The foremost piece of a small tracked robot is a pair of orange shields, and this is the left one, as one faces the robot; one is needed a year. Take its lower inner corner as datum. Two snap pins of 4.88 mm hold it from behind, both running across the robot 8 mm behind the datum: one 4 mm up, on which it pivots during assembly, and one 36 mm up, where a stay fixes its tilt. Both holes are centred 16 mm from the inner edge. A third pin, 20 mm up and 4 mm ahead of the datum, enters the inner edge and ties it to its partner, through a sleeve 15.8 mm long that lies between the two. The robot weighs 630 g and may run into a wall at 0.25 m/s, upper tip first, then push with up to 3 N on each shield. Extra weight this far forward helps its balance.

The shield is a skin curved to a 46 mm radius, 56 mm high and 23.8 mm wide, narrowing toward its tip. It is 2.8 mm thick, which puts weight where the robot wants it and stiffens the part that meets the wall. Above the upper pin the tip is a free end: 3 N at 16 mm, over a section about 19.5 mm wide, gives about 2 MPa. The knock is harder. At 0.25 m/s the robot's 630 g carry 0.02 J; if one tip took all of it as a flat strip, with a modulus of 1700 MPa, it would bend 0.9 mm under about 42 N, at 26 MPa. PA12 breaks at about 45 MPa.

Two lugs behind the skin hold the cross pins, 32 mm apart, each with a through hole 7.8 mm long, counterbored at both ends. A rail 40 mm long along the inner edge stiffens it and has five through pin holes at 8 mm pitch, the third of which takes the tie to the partner. There is also one boss with a hole through the skin.

It is printed in PA12 powder, which takes knocks and needs no tool for a single piece. The pin holes are drilled and masked, and the rest is painted.

CAD program (CadQuery, mm):

```python
"""Apron A, the left shield. The origin is the lower inner corner, at the back of the rail; X runs up to the tip, Y away from the inner edge, Z ahead."""

import cadquery as cq

M = 8.0                                   # one module: the pitch of the holes
BEAM_W = 7.4
BEAM_T = 7.8
HOLE_D, CBORE_D, CBORE_H = 4.9, 6.2, 0.8
LEAD_IN = 0.3                             # the chamfer at the mouth of every pin hole
SOCKET_L = BEAM_T - CBORE_H - LEAD_IN     # from a pin hole's face to the edge that a lip snaps behind
LIP_DEPTH = 1.6                           # of the room for a lip behind a pin hole in the rail
LIP_ROOM = 5.75
PLAY = 0.1                                # a face stands this far inside its cell of the grid
FRONT_SKIN = 2.8
BOSS_D = 7.7
APRON_SKIN, APRON_OUTLINE = (4, 8.4, 46), [(0.1, 0.1), (0.1, 23.9), (15, 23.9), (46, 18.5), (56, 3.5), (54, 0.1)]
APRON_LUG_Z = -M


def hole_mouth(face, way):
    """The outline of a pin hole from its face inward: the counterbore and the lead-in."""
    r, floor = HOLE_D / 2, face + way * CBORE_H
    return [(0, face), (CBORE_D / 2, face), (CBORE_D / 2, floor), (r + LEAD_IN, floor), (r, floor + way * LEAD_IN)]


def pin_hole(workplane, length=BEAM_T):
    """The room of a standard pin hole along the workplane's y axis, counterbored at both ends."""
    outline = [*hole_mouth(length / 2, -1), *hole_mouth(-length / 2, 1)[::-1]]
    return workplane.polyline(outline).close().revolve(360, (0, 0), (0, 1))


def pin_socket(workplane, lip_room=0.0):
    """A pin hole from a face at the origin along the workplane's y axis; the pin's lip snaps out behind its far end, in the open or in a room of that depth."""
    end = [(HOLE_D / 2, SOCKET_L), (LIP_ROOM / 2, SOCKET_L), (LIP_ROOM / 2, SOCKET_L + lip_room)] if lip_room else [(HOLE_D / 2, SOCKET_L + 0.2)]
    outline = [(0, -1), (CBORE_D / 2, -1), *hole_mouth(0, 1)[2:], *end, (0, end[-1][1])]
    return workplane.polyline(outline).close().revolve(360, (0, 0), (0, 1))


def under_skin(skin, depth=0.0):
    """All that lies so deep under a fairing's outer face, or deeper."""
    crest_y, crest_z, radius = skin
    return cq.Workplane("YZ", origin=(-M, crest_y, crest_z - radius)).circle(radius - depth).extrude(10 * M)


def row(k):
    return (k + 0.5) * M


APRON_LUGS = [(row(k), 2 * M, APRON_LUG_Z) for k in (0, 4)]
top = APRON_SKIN[1] + 2
boss_x, boss_y, boss_z = row(1), row(2), -3.5

# the curved skin
panel = (
    cq.Workplane("XY", origin=(0, 0, -M))
    .polyline(APRON_OUTLINE).close()
    .extrude(4 * M)
    .edges("|Z").filter(lambda e: e.Center().x > M)
    .fillet(0.9)
    .cut(under_skin(APRON_SKIN, FRONT_SKIN))
)

# the rail, the boss and the lugs
rail = cq.Workplane("XY").box(5 * M - PLAY, SOCKET_L, top - PLAY, centered=False).translate((PLAY, PLAY, PLAY))
boss = cq.Workplane("XY", origin=(boss_x, boss_y, boss_z)).circle(BOSS_D / 2).extrude(top - boss_z)
lug_bottom = APRON_LUG_Z - BEAM_W / 2
lugs = (
    cq.Workplane("XY", origin=(0, 0, lug_bottom))
    .pushPoints([(x, y) for x, y, z in APRON_LUGS])
    .rect(BEAM_W, BEAM_T)
    .extrude(M - lug_bottom)
)
web = cq.Workplane("XY", origin=(8.4, 18.4, -3.4)).rect(2.4, 3).extrude(M + 3.4)
panel = panel.union(rail).union(boss).union(lugs).union(web).intersect(under_skin(APRON_SKIN))

# the pin hole through the boss and the skin
panel = panel.cut(pin_socket(cq.Workplane("XZ", origin=(boss_x, boss_y, boss_z))))
panel = panel.cut(
    cq.Workplane("XY", origin=(boss_x, boss_y, boss_z + SOCKET_L))
    .circle(LIP_ROOM / 2)
    .extrude(top - boss_z - SOCKET_L)
)

# the side holes in the rail
for k in range(5):
    panel = panel.cut(pin_socket(cq.Workplane("XY", origin=(row(k), PLAY, row(0))), LIP_DEPTH))

# the holes in the lugs
for lug in APRON_LUGS:
    panel = panel.cut(pin_hole(cq.Workplane("XY", origin=lug)))

result = panel
```
